A chemical cabinet stands on a steel frame. Along each side, one member ties three posts together and takes the ends of the cross tubes that carry the cabinet's shell. Positions are y from the cabinet's front and z from the floor.

- Posts: mild steel, 40 mm square, ending at z 185, centred at y 55, 345 and 785.
- Cross tubes: mild steel, 40 mm square, from z 185 to 225, butting against the member at y 40, 460 and 720.
- Room: y 16 to 827, and 45 mm across, from the cross tubes' ends to the side wall. A floor lies on the frame at z 225.
- Load: half of the shell, its equipment and a spill, 1000 N. Assume that one cross tube brings all of it.
- Surroundings: acid fumes and drips, 15 to 40 °C.
- Quantity: 50 a year.

The rail has to join square tubes from below and from the side, so I use the same section: 40 x 40 x 2 mm tube in S235. Its faces lie flush with the cross tubes, and every joint needs only square cuts.

The worst place for the load is the cross tube at y 460, between posts 440 mm apart. There 1000 N x 115 x 325 / 440 mm gives 85 N m. On a section modulus of about 3470 mm³ that is 24 MPa, against a yield of 235 MPa, so a 2 mm wall is plenty.

The tube is sawn square to 800 mm, which leaves 4 mm to the front panel and 7 mm to the back. It has no holes. Its open ends let hot air out during welding and baking, so it needs no vent. It is powder-coated with the welded frame, because bare steel would rust in acid fumes. But the powder reaches only a few centimetres into the open ends. The rest of the bore stays bare, and would rust if the fumes got in. So a polyethylene plug for 40 x 40 x 2 mm tube closes each end, pressed in with sealant after baking. Its head is 3 mm thick at most, which leaves at least 1 mm to the front panel and 4 mm to the back.

CAD program (CadQuery, mm):

```python
"""Side rail, drawn along x from its middle; x runs along the cabinet's y, with x = 0 at y 420, and z = 0 is the underside, 185 above the floor."""

import cadquery as cq

TUBE = 40
TUBE_WALL = 2
FRAME_Y = (20, 820)

side = TUBE
wall = TUBE_WALL
length = FRAME_Y[1] - FRAME_Y[0]  # without the plugs that close both ends after baking

outer = (
    cq.Workplane("YZ", origin=(0, 0, side / 2))
    .rect(side, side)
    .extrude(length / 2, both=True)
    .edges("|X")
    .fillet(2 * wall)
)
inner = (
    cq.Workplane("YZ", origin=(0, 0, side / 2))
    .rect(side - 2 * wall, side - 2 * wall)
    .extrude(length / 2, both=True)
    .edges("|X")
    .fillet(wall)
)

result = outer.cut(inner)
```
